A crawler holds on to steel pipe with four magnetic wheels. Each has a ring magnet, 88 mm outside and 66 mm inside, magnetised along its axis. We need the discs that close both sides of the magnet and lead its field to the pipe, 320 a year.

Datum is the disc's face on the magnet. The disc must centre the magnet, and is itself centred on a hub spigot of 50.94 mm. The hub has M3 threads on a 29.5 mm radius, three of them for each disc. Their screws draw the disc against the hub's shoulder, which lies 1 mm from the datum on the magnet's side. The drive housing's wall is 5 mm from the datum face.

The wheel rolls on a 92 mm tread between the discs. The tread flattens by 0.2 mm under load, runs true within 0.1 mm and is renewed at 91 mm. The disc must never touch the pipe, yet every tenth of gap costs pull. The wheel pulls 300 N, outdoors and wet.

The field decides the material: mild steel S235 carries it well, and nickel plating keeps off rust.

A rim of 90 mm stands 1 mm below a new tread. With the tread worn to 91 mm, 0.5 mm is left, and flattening and run-out take 0.3 of that. A larger rim would soon scrape.

The disc is 4 mm thick, which leaves 1 mm to the housing. On the magnet's side a pilot of 65.94 mm, 1 mm high, centres the ring with 0.06 mm of play. Its end rests on the hub's shoulder, so its height also sets the disc's place. The 51 mm bore fits the hub's spigot. Pilot, rim and bore are turned in one chucking, so they run true to each other. Turning from tube saves cutting out the middle.

Three countersunk holes put the M3 heads flush with the outer face, so they keep the same 1 mm from the housing. They lie within the pilot's width, inside the magnet's bore.

The part in FreeCAD (millimetres):

```python
"""Pole disc. Z = 0 on the face that the magnet is bonded to."""

from math import cos, radians, sin
import FreeCAD as App
import Part
from FreeCAD import Vector

CLEAR = {3: 3.4, 4: 4.5, 5: 5.5, 6: 6.6, 8: 9.0}  # ISO 273 medium
LEAD_IN = 0.4
WHEEL_D = 92
POLE_T = 4
TREAD_PROUD = 1  # the wheel's pull of 300 N flattens the tread by 0.2, and it runs true within 0.1; it is renewed when worn to 91
POLE_D = WHEEL_D - 2 * TREAD_PROUD
HUB_D = 66
SPIGOT_D = 51
WHEEL_SCREW_R = 29.5
POLE_PILOT_T = 1
PILOT_PLAY = 0.06


def polar(r, angle):
    return r * cos(radians(angle)), r * sin(radians(angle))


def circle_of(r, count=6):
    return [polar(r, 30 + 360 * k / count) for k in range(count)]


def on_z(z, points):
    return [Vector(p[0], p[1], z) for p in points]


def spin(profile):
    """Revolves (radius, z) points about Z."""
    points = [Vector(r, 0, z) for r, z in profile]
    face = Part.Face(Part.makePolygon(points + points[:1]))
    return face.revolve(Vector(0, 0, 0), Vector(0, 0, 1), 360)


def countersunk(shape, spots, m, depth):
    r = 1.12 * m  # ISO 10642
    hole_r = CLEAR[m] / 2
    cutter = spin([(0, 0), (r, 0), (hole_r, hole_r - r), (hole_r, -depth), (0, -depth)])
    return shape.cut([cutter.translated(spot) for spot in spots])


pilot_r = (HUB_D - PILOT_PLAY) / 2
pole_r = POLE_D / 2

disc = spin([
    (SPIGOT_D / 2, -POLE_PILOT_T),
    (pilot_r - LEAD_IN, -POLE_PILOT_T),
    (pilot_r, -POLE_PILOT_T + LEAD_IN),
    (pilot_r, 0),
    (pole_r, 0),
    (pole_r, POLE_T - LEAD_IN),
    (pole_r - LEAD_IN, POLE_T),
    (SPIGOT_D / 2, POLE_T),
])
disc = countersunk(disc, on_z(POLE_T, circle_of(WHEEL_SCREW_R, 3)), 3, POLE_T + POLE_PILOT_T)

result = disc
Part.show(result)
```
